For each note of a mechanical bird song, up to ten a second, a cam tooth must open an air valve through this lever. With the fulcrum as datum, the cam's axis is 35 in front and 30 below, in the lever's own plane, with a rim of 37.6 radius and teeth 0.7 high; a 4 mm shaft crosses 13.5 behind and 18.1 below; the 2 mm valve rod ends 4.7 behind and 66 below, 3.9 to the left of the lever's left face, and needs 0.8 of slack and then a 1 mm push forward against 0.14 N. It sits on a 5.94 hub, a 5 mm coil spring pushes it forward with 0.35 N at 14 above the fulcrum, and 60 are needed a year.

A tooth of 0.7 has to become 1.8 of travel: 0.8 slack and 1.0 of opening. A nose 25 from the fulcrum and a pad 66 below it do that, as 66 × sin 1.6° = 1.8.

A straight arm would run into the cam, whose rim reaches past the fulcrum's vertical. I bow the arm 7.5 backward, which leaves at least 1 mm to the cam, even on a tooth, and still clears the shaft behind.

The valve rod lies to one side of the lever, so the foot of the arm has a flange, 8 wide, bent across the rod's end. Its front face is 5.5 behind the fulcrum, which gives the 0.8 slack.

Above the fulcrum a short tang enters the coil spring. The nose has a 1 mm radius to follow the short teeth.

Loads are well under 1 N. I laser cut it from 1.5 C45 and make one bend.

CAD program (FreeCAD, mm):

```python
"""Air lever. The fulcrum is the origin, on the lever's left face: x runs to the back, y up and z to the right.

CAM_AT, FULCRUM_AT (back, up) and WHISTLE_Z, the valve rod's height, are places in the whole clockwork; only their differences count here.
"""

import math
import FreeCAD as App
import Part
from FreeCAD import Vector


def polar(r, angle, about=(0, 0)):
    return (about[0] + r * math.cos(math.radians(angle)), about[1] + r * math.sin(math.radians(angle)))


CAM_AT, FULCRUM_AT = (-10, 72), (25, 102)
LEVER_T = 1.5
LEVER_TOP = 17.5
LEVER_BEND = 2.3
SONG_NOSE = (-24, 7, 1)
AIR_PAD_X = 5.5
PAD_L = 6.5
SPRING_Y = 14
SPRING_FROM = 2.5
ARM_BOW = [(0, 0), (7.5, -24), (7.5, -38)]
WHISTLE_Z = 36
LONG_ARM = FULCRUM_AT[1] - WHISTLE_Z


def course(points, radii):
    """Lines through the points, with the corners rounded."""
    points, bends = [Vector(*p) for p in points], []
    for k, (p, r) in enumerate(zip(points, radii)):
        if not r:
            bends.append((p, None, p))
            continue
        a, b = (points[k - 1] - p).normalize(), (points[(k + 1) % len(points)] - p).normalize()
        half = math.acos(a.dot(b)) / 2
        bends.append((p + a * (r / math.tan(half)), p + (a + b).normalize() * (r / math.sin(half) - r), p + b * (r / math.tan(half))))
    edges = []
    for k, (start, middle, end) in enumerate(bends):
        if middle is not None:
            edges.append(Part.Arc(start, middle, end).toShape())
        following = bends[(k + 1) % len(bends)][0]
        if (following - end).Length > 1e-6:
            edges.append(Part.makeLine(end, following))
    return Part.Wire(edges)


def outline(points):
    """A face from corners (x, y) or (x, y, radius)."""
    return Part.Face(course([p[:2] for p in points], [p[2] if len(p) > 2 else 0 for p in points]))


def tapered_link(a, ra, b, rb):
    """Two round ends and their tangents."""
    way = math.degrees(math.atan2(b[1] - a[1], b[0] - a[0]))
    side = math.degrees(math.acos((ra - rb) / math.dist(a, b)))
    back = [Vector(*polar(ra, way + t, a)) for t in (side, 180, -side)]
    front = [Vector(*polar(rb, way + t, b)) for t in (-side, 0, side)]
    return Part.Face(Part.Wire([Part.Arc(*back).toShape(), Part.makeLine(back[2], front[0]),
                                Part.Arc(*front).toShape(), Part.makeLine(front[2], back[0])]))


def lever_head(nose):
    """The boss, an upright with the spring's tang, and the arm with its nose."""
    x, y, r = nose
    outward = math.degrees(math.atan2(FULCRUM_AT[1] + y - CAM_AT[1], FULCRUM_AT[0] + x - CAM_AT[0]))
    half = 30
    point = polar(-r / math.sin(math.radians(half)), outward, (x, y))

    def flank(side, height):
        return (point[0] + (height - point[1]) / math.tan(math.radians(outward + side * half)), height)

    upright = outline([(SPRING_FROM, 0), (SPRING_FROM, LEVER_TOP), (*flank(1, LEVER_TOP), 1), (*point, r), (*flank(-1, 12), 2),
                       (-SPRING_FROM, 12, 3), (-SPRING_FROM, 0)])
    tang = outline([(0, SPRING_Y - 2), (6.5, SPRING_Y - 1.5, 1), (6.5, SPRING_Y + 1.5, 1), (0, SPRING_Y + 2)])
    return [upright.extrude(Vector(0, 0, LEVER_T)), tang.extrude(Vector(0, 0, LEVER_T)), Part.makeCylinder(4.5, LEVER_T)]


def lever_flange(at, width, length):
    """A flange bent toward -z. Its outer face lies at that point, square to x."""
    section = outline([(0, -length), (0, LEVER_T, LEVER_T + LEVER_BEND), (-7, LEVER_T),
                       (-7, 0), (-LEVER_T, 0, LEVER_BEND), (-LEVER_T, -length)])
    section.rotate(Vector(0, 0, 0), Vector(1, 0, 0), 90)
    section.translate(Vector(at[0], at[1] - width / 2, 0))
    return section.extrude(Vector(0, width, 0))


def bowed_arm(bow, end, r):
    """Hangs between the cam and the 4 mm shaft."""
    return [tapered_link(a, 2.2, b, r if b == end else 2.2).extrude(Vector(0, 0, LEVER_T))
            for a, b in zip(bow, [*bow[1:], end])]


solids = [
    *lever_head(SONG_NOSE),
    *bowed_arm(ARM_BOW, (0.5, -LONG_ARM), 2.5),
    lever_flange((AIR_PAD_X + LEVER_T, -LONG_ARM), 8, PAD_L),
]
piece = solids[0]
for solid in solids[1:]:
    piece = piece.fuse(solid).removeSplitter()
piece = piece.cut(Part.makeCylinder(6 / 2, LEVER_T + 2, Vector(0, 0, -1)))

result = piece.removeSplitter()
Part.show(result)
```
